A robot's forearm is rolled by a toothed belt, and this is the driven pulley. Datum: the rear end of its hollow shaft, measured forward. The shaft is 50 mm across and carries a 3 x 3 x 6 mm key centred at 8 mm. The belt is HTD 5M, 9 mm wide, running from 2 to 11 mm; the motor's pulley has 30 teeth and a flange at the belt's front edge. We need a reduction of 1.6. Screw heads on the housing begin at 22 mm, and the belt room is 100 mm across, but for one screw boss that comes within 42 mm of the shaft's axis. A screwdriver can reach in radially, only at 15 to 17 mm. Peak torque is 2.8 Nm, reversing, at up to 2,330 rpm. The room is closed and dry. Quantity: 1,500 a year.

A reduction of 1.6 from 30 teeth gives 48 teeth, 75.3 mm over the tips. The belt pulls with only 2.8 / 0.038 = 74 N, so aluminium 6061-T6 is strong enough, and it keeps the fast shaft's inertia low. The blank is turned, the grooves milled and the keyway broached.

The toothed face is 10.5 mm wide for the 9 mm belt. One 80 mm flange stands at its rear edge; the motor's pulley guards the front, so a second flange isn't needed.

The key takes the torque. An M4 set screw only keeps the pulley from sliding. It sits in a 62 mm hub ahead of the teeth, at 16 mm, where the screwdriver reaches. The hub ends at 20 mm, 2 mm short of the screw heads.

The part in FreeCAD (millimetres):

```python
"""J4 pulley."""

import math
import FreeCAD as App
import Part
from FreeCAD import Vector

J4_LARGE = 48
BELT_PITCH = 5
PULLEY_WIDTH = 12
PULLEY_FLANGE = 1.5
KEY = 3
KEY_DEPTHS = {3: (1.8, 1.4), 5: (3, 2.3), 6: (3.5, 2.8)}

Z = Vector(0, 0, 1)


def lathe(profile):
    """Revolves (diameter, z) points about Z."""
    points = [Vector(d / 2, 0, z) for d, z in profile]
    return Part.Face(Part.makePolygon(points + points[:1])).revolve(Vector(0, 0, 0), Z, 360)


bore, screw, hub_d, ahead = 50, 4, 62, 8
GROOVE_R, GROOVE_DEPTH, GROOVE_MOUTH, TOOTH_R = 1.6, 2.2, 3.4, 0.5
edge = 0.3

pulley_d = round(J4_LARGE * BELT_PITCH / math.pi - 1.14, 1)
pulley_length = PULLEY_WIDTH + ahead
flange_d = round(pulley_d) + 5


def pulley_outline():
    """Round-bottomed grooves with flared flanks and rounded tips, the first on +x."""
    half = math.asin(GROOVE_MOUTH / pulley_d)
    mouth = Vector(pulley_d / 2 * math.cos(half), pulley_d / 2 * math.sin(half), 0)
    bottom = Vector(pulley_d / 2 - GROOVE_DEPTH + GROOVE_R, 0, 0)

    # the flank leaves the groove's round tangentially and runs out to the mouth
    span = mouth - bottom
    flank = math.atan2(span.y, span.x) - math.asin(GROOVE_R / span.Length)
    way = Vector(math.cos(flank), math.sin(flank), 0)
    left = Vector(-way.y, way.x, 0)
    root = bottom + left * GROOVE_R

    # the tip's round, between the flank and the flat top of the tooth
    top = math.pi / 2 + math.pi / J4_LARGE
    onward = Vector(math.cos(top), math.sin(top), 0)
    leg = TOOTH_R * math.tan((top - flank) / 2)
    start, end = mouth - way * leg, mouth + onward * leg
    centre = start + left * TOOTH_R
    middle = centre + (mouth - centre).normalize() * TOOTH_R

    upper = [root, start, middle, end]
    lower = [Vector(p.x, -p.y, 0) for p in reversed(upper)]
    groove = lower + [Vector(bottom.x - GROOVE_R, 0, 0)] + upper

    grooves = []
    for k in range(J4_LARGE):
        turn = App.Rotation(Z, 360 * k / J4_LARGE)
        grooves.append([turn.multVec(p) for p in groove])

    edges = []
    for p, following in zip(grooves, grooves[1:] + grooves[:1]):
        edges += [
            Part.Arc(p[0], p[1], p[2]).toShape(),
            Part.LineSegment(p[2], p[3]).toShape(),
            Part.Arc(p[3], p[4], p[5]).toShape(),
            Part.LineSegment(p[5], p[6]).toShape(),
            Part.Arc(p[6], p[7], p[8]).toShape(),
            Part.LineSegment(p[8], following[0]).toShape(),
        ]
    return Part.Face(Part.Wire(edges))


# turned blank, with a lead-in chamfer at each end
wheel = lathe([
    (flange_d - 2 * edge, 0),
    (flange_d, edge),
    (flange_d, PULLEY_FLANGE),
    (pulley_d, PULLEY_FLANGE),
    (pulley_d, PULLEY_WIDTH),
    (hub_d, PULLEY_WIDTH),
    (hub_d, pulley_length - edge),
    (hub_d - 2 * edge, pulley_length),
    (bore + 2 * edge, pulley_length),
    (bore, pulley_length - edge),
    (bore, edge),
    (bore + 2 * edge, 0),
])

# belt teeth
tooth_width = PULLEY_WIDTH - PULLEY_FLANGE
teeth = pulley_outline().extrude(Vector(0, 0, tooth_width))
teeth.translate(Vector(0, 0, PULLEY_FLANGE))
gaps = Part.makeCylinder(pulley_d / 2 + 1, tooth_width, Vector(0, 0, PULLEY_FLANGE)).cut(teeth)
wheel = wheel.cut(gaps).removeSplitter()

# keyway through the hub, on its +X side
keyway_to = bore / 2 + KEY_DEPTHS[KEY][1]
wheel = wheel.cut(Part.makeBox(keyway_to, KEY, pulley_length, Vector(0, -KEY / 2, 0)))

# set screw, from -X into the bore
depth = (hub_d - bore) / 2 + 0.5
hub_middle = PULLEY_WIDTH + ahead / 2
wheel = wheel.cut(Part.makeCylinder(screw / 2, depth + 1, Vector(-hub_d / 2 - 1, 0, hub_middle), Vector(1, 0, 0)))

result = wheel.removeSplitter()
Part.show(result)
```
